A walking aid pushes the wearer's right calf forward through this rigid cuff, with up to 133 N about 150 mm below the knee. With heights measured straight down from the knee and distances from the calf's centre, the leg with its 5 mm pad stands 37 to 40 mm out at 225 mm and 42 to 50 mm out at 75 mm; a bracket outside the leg meets the cuff's outer face on a flat, 47 mm out at 163 mm and 53 mm out at 101 mm, with M4 threads 10 mm to each side of the flat's middle at both heights, and one more at 147 mm, 34 mm behind and 38 mm outboard of the centre. Two straps, 48 mm wide and 1.5 mm thick, centred at 108 and 185 mm, must pass through it and close round the shin, the leg must enter from the front, and five are needed a year.

The push comes from behind, so the shell runs from the front outer side round the outside and back to the inner rear, and leaves the shin open for the leg to enter.

It is 5 mm ABS sheet, cut flat and formed hot over a simple former. The surface is made of tapered flats joined by rounds, which a flat blank can follow.

Each strap has a front and a rear slot, 52 mm high for the 48 mm webbing. The front slots are 6.5 mm wide, for a strap that turns back round the edge. The rear ones are 7.5 mm, because there the strap crosses the sheet at a slant. A 25 mm bridge remains between upper and lower slots.

Five M4 holes are countersunk from inside, so the heads lie flush under the pad. The corners have 12 mm radii, to spare skin and clothing.

The model, in CadQuery:

```python
"""Right calf shell. The origin lies on the calf's centre at the shell's lower edge, 223 mm below the knee; z points up and y backward.
The left shell is drawn first, with x outward, and then mirrored, so that x points inward on the right one."""

import math
import cadquery as cq

CALF_HEIGHT = 147
CALF_FACETS = ((0, 42, 55, 18), (50, 45, 55, 30), (110, 43.5, 47.5, 30), (145, 45, 52, 24), (185, 45.4, 53.5, 32), (225, 45, 54, 34), (265, 47, 56, 22), (310, 44, 55, 18))
WEB = 1.5
SHELL_T = 5
CALF_STRAPS, CALF_SCREWS = ((14, 62), (91, 139)), [(s, z) for s in (-10, 10) for z in (60, 122)]
CALF_EDGES = ((310, -8), (145, 3))
CALF_SLOTS = ((310, 2), (110, 0))
JOG_ANGLE = 60
CALF_RIB_Z = (65, 88)
CLEAR = {4: 4.5}
SINK = 2.24
JOG_STRAIGHT = (SHELL_T + WEB) / math.tan(math.radians(JOG_ANGLE))
JOG_L = JOG_STRAIGHT * math.cos(math.radians(JOG_ANGLE)) + (SHELL_T + WEB) * math.sin(math.radians(JOG_ANGLE))


def reach(row, z):
    return row[1] + (row[2] - row[1]) * z / CALF_HEIGHT


def ridge(k, z, lift=0):
    """Where facet k would meet the next one, before the corner is rounded."""
    a, b = CALF_FACETS[k], CALF_FACETS[(k + 1) % len(CALF_FACETS)]
    p, q, u, v = math.radians(a[0]), math.radians(b[0]), reach(a, z) + lift, reach(b, z) + lift
    return cq.Vector((u * math.sin(q) - v * math.sin(p)) / math.sin(q - p), (v * math.cos(p) - u * math.cos(q)) / math.sin(q - p), z)


def facet(azimuth, z, lift=0):
    """The plane in the middle of a facet at height z: x along the girth, y up the slope, z outward."""
    k = [row[0] for row in CALF_FACETS].index(azimuth)
    before, row, after = (CALF_FACETS[(k + i) % len(CALF_FACETS)] for i in (-1, 0, 1))
    angle = math.radians(azimuth)
    along = cq.Vector(-math.sin(angle), math.cos(angle), 0)
    normal = cq.Vector(math.cos(angle), math.sin(angle), (row[1] - row[2]) / CALF_HEIGHT).normalized()
    lost = [a[3] * math.tan(math.radians((b[0] - a[0]) % 360 / 2)) for a, b in ((before, row), (row, after))]
    middle = (ridge(k - 1, z) + ridge(k, z) + along * (lost[0] - lost[1])) * 0.5
    origin = middle + cq.Vector(normal.x, normal.y, 0) * (lift / (1 - normal.z ** 2))
    return cq.Plane(origin=origin, xDir=along, normal=normal)


SHELL_SCREWS = [(0, s, z) for s, z in CALF_SCREWS] + [(50, -4, sum(CALF_RIB_Z) / 2)]


def panel(plane, width, height, radius, x, depth):
    """A plate with rounded corners, reaching depth to both sides of the plane."""
    sketch = cq.Sketch().push([(x, 0)]).rect(width, height).reset().vertices().fillet(radius)
    return cq.Workplane(plane).placeSketch(sketch).extrude(depth, both=True)


def limb(lift):
    """The limb's form, grown by lift: tapered facets joined by rounds, so that what lies on it can be cut flat."""
    body = cq.Workplane("XY", origin=(0, 0, -10)).rect(400, 400).extrude(CALF_HEIGHT + 16)
    for row in CALF_FACETS:
        body = body.cut(cq.Workplane(facet(row[0], 0, lift)).rect(1000, 1000).extrude(400))
    for k, row in enumerate(CALF_FACETS):
        corner = ridge(k, CALF_HEIGHT / 2, lift).toTuple()
        body = body.edges(cq.selectors.NearestToPointSelector(corner)).fillet(row[3] + lift)
    return body


def skin(body, first, last):
    """The faces of a limb from one facet round to another."""
    def within(face):
        n = face.normalAt()
        azimuth = (math.degrees(math.atan2(n.y, n.x)) - first + 0.1) % 360
        return abs(n.z) < 0.5 and azimuth <= (last - first) % 360 + 0.2

    return cq.Shell.makeShell([f for f in body.faces().vals() if within(f)])


def band(lift, thick, ends, radius):
    """A band on the form over its whole height, from (azimuth, shift) to (azimuth, shift), with rounded corners."""
    keep = cq.Workplane("XY").rect(400, 400).extrude(CALF_HEIGHT)
    for (azimuth, shift), way in zip(ends, (-1, 1)):
        plane = facet(azimuth, CALF_HEIGHT / 2, lift)
        waste = (
            cq.Workplane(plane)
            .center(shift + way * (35 - radius), 0)
            .rect(70, 2 * CALF_HEIGHT)
            .extrude(6, both=True)
            .cut(panel(plane, 60, CALF_HEIGHT / plane.yDir.z + 1, radius, shift - way * 30, 7))
        )
        keep = keep.cut(waste)
    faces = skin(limb(lift), ends[0][0], ends[1][0]).intersect(keep.val()).Faces()
    pieces = [f.thicken(math.copysign(thick, f.normalAt().dot(f.Center()))) for f in faces]
    return cq.Workplane(obj=pieces[0].fuse(*pieces[1:]))


def make_left_calf_shell():
    """Cut flat, and formed hot over the calf's form."""
    shell = band(-SHELL_T, SHELL_T, CALF_EDGES, radius=12)
    for zs in CALF_STRAPS:
        for (azimuth, shift), width in zip(CALF_SLOTS, (SHELL_T + WEB, JOG_L)):
            plane = facet(azimuth, sum(zs) / 2)
            shell = shell.cut(panel(plane, width, zs[1] - zs[0] + 4, 1.5, shift + width / 2, SHELL_T + 1))
    for azimuth, s, z in SHELL_SCREWS:
        plane = facet(azimuth, z)
        inside = cq.Plane(origin=plane.toWorldCoords((0, 0, -SHELL_T)), xDir=plane.xDir, normal=plane.zDir * -1)
        shell = (
            shell.copyWorkplane(cq.Workplane(inside))
            .pushPoints([(s, 0)])
            .cskHole(CLEAR[4], 4 * SINK, 90, depth=SHELL_T + 1)
        )
    return shell


part = make_left_calf_shell()

result = part.mirror("YZ")
```
